Gas leaving a diffusion pump's foreline joint has to rise, cross over and turn down into the backing line, through a pipe made 200 times a year. Measured from the joint's face and axis, the pipe starts in a 28.4 mm flange socket that runs from 6 to 14 mm above the face, and ends against a vertical 28 x 1.5 mm stainless pipe that begins 18 mm up and 200 mm to the side. A vacuum gauge's port with a 12.8 mm neck enters the top of the crossing 141 mm along, leaning 7° off upright about the crossing's axis; the inside is at about 0.1 mbar with traces of oil, and the shop's bender needs a centreline radius of at least 1.5 tube diameters.

Two right-angle bends in one plane make the whole route, so a single length of 28 x 1.5 mm 304L tube does it with no welded corners. It matches the pipe it is butt-welded to.

- **Radius:** 42 mm, the bender's least for this tube. It keeps the crossing low, at 14 + 8 + 42 = 64 mm above the joint.
- **Ends:** the first straight is 16 mm. Half sits in the socket and half stays clear for the weld. A 4 mm straight after the second bend gives a round end for the butt weld.
- **Gauge hole:** 13 mm, through the upper wall only. It lies in the 116 mm straight and stops 10.5 mm short of the second bend, so the port meets a true cylinder. At the highest run, oil drains away from the gauge.
- **Wall:** a long tube of this section would buckle elastically only at about 2 x 193,000/0.91 x (1.5/28)³ = 65 MPa, against 0.1 MPa.

CAD program (FreeCAD, mm):

```python
"""Backing bend. The origin is the tube's end in the socket, on the joint's axis and 6 mm above its face; x points up, y along the crossing, and the gauge's port leans toward +z."""

import FreeCAD as App
import Part
from FreeCAD import Vector

PLAY = 0.2
FORE_T = 14
SOCKET = 8
BACK_D = 28
WALL = 1.5
BACK_DROP = 64
BACK_SPAN = 200
BACK_R = 42
BACK = [(BACK_DROP - BACK_R - FORE_T + SOCKET, 90, BACK_R), (BACK_SPAN - 2 * BACK_R, 90, BACK_R), (4,)]
PORT_AT = 141
PORT_RAKE = 7
PORT_NECK = 12.8
PORT_IN = 3.5


def disc(d):
    return Part.Face(Part.Wire(Part.makeCircle(d / 2, Vector(0, 0, 0), Vector(1, 0, 0))))


def bent(d, wall, rows):
    """A tube from the origin along x; each row is a straight and, if given, its bend's angle and radius."""
    section = disc(d).cut(disc(d - 2 * wall)).Faces[0]
    at = App.Placement()
    pieces = []
    for feed, *bend in rows:
        pieces.append(section.extrude(Vector(feed, 0, 0)).transformed(at.toMatrix()))
        at = at * App.Placement(Vector(feed, 0, 0), App.Rotation())
        if bend:
            angle, radius = bend
            centre = Vector(0, radius, 0)
            pieces.append(section.revolve(centre, Vector(0, 0, 1), angle).transformed(at.toMatrix()))
            at = at * App.Placement(Vector(0, 0, 0), App.Rotation(Vector(0, 0, 1), angle), centre)
    return pieces[0].multiFuse(pieces[1:]).removeSplitter()


PORT_SEAT = App.Placement(
    Vector(BACK[0][0] + BACK_R, PORT_AT, 0), App.Rotation(Vector(0, 1, 0), 90 - PORT_RAKE)
) * App.Placement(Vector(0, 0, BACK_D / 2 - PORT_IN), App.Rotation())

port = Part.makeCylinder((PORT_NECK + PLAY) / 2, 10, Vector(0, 0, -5))

result = bent(BACK_D, WALL, BACK).cut(port.transformed(PORT_SEAT.toMatrix()))
Part.show(result)
```
